The switchgear cabinet of a seam welder is a bent steel shell, open at the top. This part closes it and carries the signal beacon.

Datum: the middle of the shell's back edge. Distances run forward to the door and sideways to the operator's side.

- The shell is 330 mm deep and 760 mm wide outside, of 2 mm sheet. Its upright corners have an outside radius of 4.5 mm. At the front it is open for the door, between returns that reach 26 mm in from each side. A 2 mm strip, 708 mm long and 24 mm high, fills the space between them under the roof's front edge; it is welded to the roof and carries the door's seal.
- Beacon: 0.7 kg, 427 mm tall, base 74 mm across, 245 mm forward and 330 mm sideways. It has three M4 threads in its underside, on a 50 mm circle.
- A 20 mm conduit to the control panel and the beacon's 3 mm cable leave together, 125 mm forward and 300 mm sideways.
- Welding dust must stay out, and cables must not chafe.
- People reach over the cabinet and touch its rim.
- 40 a year.

A flat lid of 2 mm DC01 does the job. It has the shell's own sheet thickness, so the two weld together without one burning through first. It lies on the top edges of shell and front strip and matches their outline, 330 × 760 mm with 4.5 mm corners. The weld then runs along an outside corner, closes the joint to dust and can be dressed smooth.

Laser cutting makes outline and holes in one go, and no bends are needed. The upper rim is broken by 0.3 mm for the hands that touch it, and the roof is powder coated with the welded case.

Three 4.5 mm holes take the beacon's screws from inside, so nothing can be undone from above. The threads are in the beacon, as 2 mm of sheet would hold M4 poorly.

Conduit and beacon cable share one 32 mm hole. A rubber grommet in it leaves 25 mm, enough for 20 and 3 mm side by side, and covers the cut edge. Alone it does not keep the dust out: beside conduit and cable about 170 mm² of its bore stays open. Once both are laid, the fitter packs this gap with non-hardening sealing putty through the grommet's full depth of 9 mm. The putty stays soft, so it can be dug out and packed anew when a cable is changed.

The model, in FreeCAD, is of the lid alone, without front strip, grommet and putty:

```python
"""Cabinet roof."""

import math
import FreeCAD as App
import Part
from FreeCAD import Vector


def sin(angle):
    return math.sin(math.radians(angle))


def cos(angle):
    return math.cos(math.radians(angle))


def circle_of(d, angles, mid=(0, 0)):
    return [(mid[0] + d / 2 * cos(a), mid[1] + d / 2 * sin(a)) for a in angles]


def shifted(pattern, du, dv):
    return [(u + du, v + dv) for u, v in pattern]


CLEAR = {4: 4.5}
EDGE_BREAK = 0.3  # on the cut edges that a hand meets, where a piece is too large to tumble
CABINET = (330, 760, 1015)
SHEET = 2
BEACON_AT, BEACON_SCREWS = (-245, -330), circle_of(50, (90, 210, 330))
CONDUIT_AT = (-125, -300)
GROMMETS = {"Case grommet": (32, SHEET)}


def hole(shape, level, pattern, d, depth):
    return shape.cut([Part.makeCylinder(d / 2, depth, Vector(x, y, level)) for x, y in pattern])


def break_edges(shape, rim, size):
    """A size of 0 leaves the piece as it is cut."""
    return shape.makeChamfer(size, rim) if size else shape


def cabinet_lid():
    w, h = CABINET[:2]
    lid = Part.makeBox(w, h, SHEET, Vector(-w, -h / 2, 0))
    corners = [e for e in lid.Edges if abs(e.CenterOfMass.z - SHEET / 2) < 0.01]
    return lid.makeFillet(4.5, corners)


edge = EDGE_BREAK

p = cabinet_lid()
p = break_edges(p, [e for e in p.Edges if e.CenterOfMass.z > SHEET - 0.01], edge)
p = hole(p, 0, shifted(BEACON_SCREWS, *BEACON_AT), CLEAR[4], SHEET)
p = hole(p, 0, [CONDUIT_AT], *GROMMETS["Case grommet"])  # putty fills the grommet once conduit and cable are laid

result = p
Part.show(result)
```
